Pads keep a lift carriage and its sliding mast centred sideways between anodised aluminium columns. Each robot has six, so 1,800 are needed a year.

- The pad sits on a flat face, with the surface it slides on parallel and 25.0 mm away.
- A peelable shim ring, 30 outside and 2.0 thick, goes under it. Running play is to be 0.4 mm.
- An M8 screw comes through from behind and reaches up to 18 mm past the shim. Nothing can be reached from the sliding side.
- Sliding at up to 0.78 m/s under light load. At rest, with a tote held out sideways, up to 2.7 kN.
- Dry, no grease, which would collect dust. It must not score the anodising, nor catch on joints and holes.

Acetal slides dry on anodised aluminium without scoring it, and turns cleanly from bar. At 1,800 a year a round pad off a bar lathe needs no mould.

The height is what is left at the nominal gap with the shim peeled to half, 1.0 mm: 25.0 - 0.4 - 1.0 = 23.6 mm. Column tolerance is to be taken up by peeling the shim, so that every pad is the same.

A pad of 22.6 mm would do only half of that. It would need the whole shim at the nominal gap, so peeling would help where the gap is under 25.0 mm, but in a wider one the play would grow past 0.4 mm by all the excess. The extra 1.0 mm of height suits gaps from 24.0 mm, with the shim left out, to 26.0 mm, with all of it.

The diameter is 32 mm, a little over the shim's. A 2 mm chamfer round the sliding face lets it ride over edges and leaves a face 28 mm across. Less the 8 mm hole, that is 565 mm², so 2.7 kN presses with 4.8 MPa, well within what acetal bears at rest.

The M8 thread is tapped right through the pad, since the screw must come from behind. The longest screw reaches 18 mm past a whole shim, so 19 mm past one peeled to 1.0 mm. It stops 4.6 mm below the sliding face, or 3.6 mm in a 24.0 mm gap, so metal can't touch the column until the pad is nearly worn out.

The part in CadQuery (millimetres):

```python
"""Slide pad."""

import cadquery as cq

PLAY = 0.4
PAD_D, PAD_GAP, PAD_SHIM = 32, 25, (8.5, 30, 2)  # the shim is peeled to suit
PAD_H = PAD_GAP - PLAY - PAD_SHIM[2] / 2  # half the shim stays at the nominal gap, so that a wider one can be taken up too


def turned(profile):
    """Revolves corners (radius, z) about the z axis."""
    return cq.Workplane("XZ").polyline(profile).close().revolve(360, (0, 0), (0, 1))


r, h = PAD_D / 2, PAD_H
pad = turned([(4, 0), (r - 0.5, 0), (r, 0.5), (r, h - 2), (r - 2, h), (4, h)])

result = pad
```
